Each left-hand control surface of a drone has a servo lying flat between two ribs. We need a holder for it, 240 a year (two per craft).

Datum: the servo's output face on its shaft axis; x from there into the case, y forward, z = 0 at mid-thickness.
- Case: 27 long in x, y = −21.25 to 7.25, 13 thick. Ears 2 thick at x = 6 stand out 3.5 at both ends.
- A 17 mm arm turns between x = −4.1 and −1.1 and leaves through the cover.
- The ribs' faces are at x = −13.15 and 33.15. The lead comes through the second at y = 6.2, and its plug, 3.4 × 18 × 8, must lie beside the case.
- The skin's opening is 40.8 mm in y. From the cover's seat at z = −6.5 there is 14.2 mm of depth.
- The flat cover has four screws of 2.2 mm, at x = 12 and 30, y = −24.2 and 10.2.

Peak torque is 0.75 N m. The servo must be replaceable.

The servo's torque has to reach both ribs through a thin box with an odd pocket. Printed nylon gives that shape without a tool, and suits 2.2 mm self-tapping screws.

The frame is 46 × 40 mm and 13.9 mm deep. That leaves a 0.15 mm glue line at each rib and 0.4 mm at the skin's opening. A floor of 0.9 mm closes the inner side.

The pocket follows the case and its ears with 0.25 mm of play. The ears sit in their own slots, so the servo can't shift along its shaft. At 0.75 N m the case pushes on its 28.5 mm length with a couple of about 26 N.

Toward the lead's rib the pocket stays open. The 6 mm between case and rib takes the plug, so a servo is changed from outside. On the output side an 11 mm deep space lets the arm swing. Four pilot holes of 1.8 mm, 7 mm deep, hold the cover.

The part in CadQuery (millimetres):

```python
"""Servo frame left."""

import cadquery as cq

SERVO_L, SERVO_T, SERVO_FRONT, EAR_X, EAR_T, EAR_L = 28.5, 13, 7.25, -6, 2, 3.5
FRAME_X = (-33, 13)
FRAME_Y = (-27, 13)
FRAME_FLOOR = 0.9
COVER_SCREWS = tuple((x, y) for x in (-30, -12) for y in (-24.2, 10.2))
SERVO_PLAY = 0.25


def between(x0, x1, y0, y1, height):
    """A block with these sides, standing on the frame's open face."""
    return (
        cq.Workplane("XY", origin=(x0, y0, -SERVO_T / 2))
        .box(x1 - x0, y1 - y0, height, centered=False)
    )


def make_servo_frame_right():
    """The case's pocket runs on to the rib, for the lead and its plug."""
    back = SERVO_FRONT - SERVO_L
    case = between(FRAME_X[0], 0, back - SERVO_PLAY, SERVO_FRONT + SERVO_PLAY, SERVO_T)
    ears = between(
        EAR_X - EAR_T / 2 - SERVO_PLAY,
        EAR_X + EAR_T / 2 + SERVO_PLAY,
        back - EAR_L - SERVO_PLAY,
        SERVO_FRONT + EAR_L + SERVO_PLAY,
        SERVO_T,
    )
    lead = between(0, FRAME_X[1] - 2, FRAME_Y[0] + 2, FRAME_Y[1] - 2, SERVO_T)
    screws = (
        cq.Workplane("XY", origin=(0, 0, -SERVO_T / 2))
        .pushPoints(COVER_SCREWS)
        .circle(0.9)
        .extrude(7)
    )
    return (
        between(*FRAME_X, *FRAME_Y, SERVO_T + FRAME_FLOOR)
        .edges("|Z")
        .fillet(2)
        .cut(case.union(ears).union(lead))
        .cut(screws)
    )


result = make_servo_frame_right().mirror("YZ")
```
